Inside a robot's 138 mm bore tube, a bulkhead sits on three posts with M6 threads at (±48, 28) and (−22, −56), in mm across and up from the tube's axis, and stops a carriage whose two bosses push forward on it round 16 mm guide rods at (±52, 0) with 3,900 N in a tow. A 50 mm shaft on the axis, a 42 mm motor at (0, 47) and its 6 mm lead at (37, 34) travel through it; it carries a screw's 22 x 7 mm bearing at (0, −50), thrust 600 N, and a motor with 16 mm pilot and four M3 threads on a 26 mm circle at (28.2, −39.7), their gears running 1 mm behind it. An end switch needs M3 threads at (−47, −24) and (−47, −34), a cable guide at (54, −20) and (54, −29), and a lead passes at (64, −16); 20 a year.

The two gears need an exact distance, so bearing and motor seats belong in one piece and one set-up. I mill it from 10 mm 6061 plate.

Everything that travels through lies on or above the axis. One open cut therefore clears it all: a 27 mm radius round the shaft, widening upward for the motor and its lead. What remains is a U that fits the tube with 1.5 mm to spare.

The tow decides the thickness. The right post takes about 1,600 N, 28 mm above the boss. That is 45 N m on the 24 mm of width left beside the rod's hole, or 110 MPa against the alloy's yield of about 275. The narrow webs round the bearing's seat are twisted as well, and need a pull test.

The bearing sits 7 mm deep from behind, against a 3 mm lip that takes forward thrust. The motor's screws are countersunk, since the gears pass 1 mm away. A notch in the rim lets the lead by.

The part in CadQuery (millimetres):

```python
"""Screw plate."""

import math
import cadquery as cq

BODY_BORE = 138
ROD_D = 16
ROD_X = 52
PLATE_T = 10
PILLARS = [(-48, 28), (48, 28), (-22, -56)]
GEAR_M = 1
GEAR_TEETH = 30
GEAR_CENTRES, MOTOR_PCD, MOTOR_ANGLE = GEAR_M * GEAR_TEETH, 26, 20
SLIDE_SCREW = (0, -50)
SLIDE_MOTOR = (GEAR_CENTRES * math.cos(math.radians(MOTOR_ANGLE)), SLIDE_SCREW[1] + GEAR_CENTRES * math.sin(math.radians(MOTOR_ANGLE)))
SLIDE_SWITCH = (-47, -15)
SWITCH_HOLES = (9, 19)
TROUGH_BOLTS = [(54, -20), (54, -29)]
SEAT = 0.01
CLEAR = {3: 3.4, 4: 4.5, 5: 5.5, 6: 6.6, 8: 9, 10: 10.5}


def polar(r, angle, centre=(0, 0)):
    return centre[0] + r * math.cos(math.radians(angle)), centre[1] + r * math.sin(math.radians(angle))


def bolt_circle(pcd, count, start=0, centre=(0, 0)):
    return [polar(pcd / 2, start + 360 * k / count, centre) for k in range(count)]


def zx(points):
    """(x, z) points in the local coordinates of the ZX plane."""
    return [(z, x) for x, z in points]


def switch_holes(face, angle):
    """Where the screws of a limit switch lie, behind its sensing face."""
    return [polar(far, angle, face) for far in SWITCH_HOLES]


SLIDE_RODS = [(-ROD_X, 0), (ROD_X, 0)]
SLIDE_MOTOR_BOLTS = bolt_circle(MOTOR_PCD, 4, MOTOR_ANGLE + 45, SLIDE_MOTOR)
PLATE_CABLE = (64, -16)  # a notch for the slide motor's lead

# the disc, open at the top
plate = (
    cq.Workplane("XZ")
    .circle(BODY_BORE / 2 - 1.5)
    .extrude(PLATE_T)
    .moveTo(-27, 0)
    .threePointArc((0, -27), (27, 0))
    .lineTo(27, 14)
    .lineTo(41, 24)
    .lineTo(41, 38)
    .lineTo(80, 38)
    .lineTo(80, 80)
    .lineTo(-80, 80)
    .lineTo(-80, 38)
    .lineTo(-41, 38)
    .lineTo(-41, 24)
    .lineTo(-27, 14)
    .close()
    .cutBlind(PLATE_T)
)
plate = plate.edges("|Y").filter(lambda e: 10 < e.Center().z < 30).fillet(7)
plate = plate.edges("|Y").filter(lambda e: e.Center().z > 37 and abs(e.Center().x) < 50).fillet(3)
plate = plate.cut(cq.Workplane("XZ").moveTo(*PLATE_CABLE).circle(6.5).extrude(PLATE_T))

# holes, all from the face at y = 0
result = (
    plate.copyWorkplane(cq.Workplane("ZX"))
    .pushPoints(zx(SLIDE_RODS))
    .cskHole(ROD_D + 0.1, ROD_D + 1.1, 90)
    .pushPoints(zx(PILLARS))
    .hole(CLEAR[6])
    .pushPoints(zx(TROUGH_BOLTS))
    .hole(3)
    .pushPoints(zx([SLIDE_SCREW]))
    .hole(18)
    .pushPoints(zx([SLIDE_SCREW]))
    .cskHole(22 - SEAT, 23 - SEAT, 90, depth=7)
    .pushPoints(zx([SLIDE_MOTOR]))
    .cskHole(16, 17, 90)
    .pushPoints(zx(SLIDE_MOTOR_BOLTS))
    .cskHole(CLEAR[3], 6.8, 90)
    .pushPoints(zx(switch_holes(SLIDE_SWITCH, -90)))
    .hole(3)
)
```
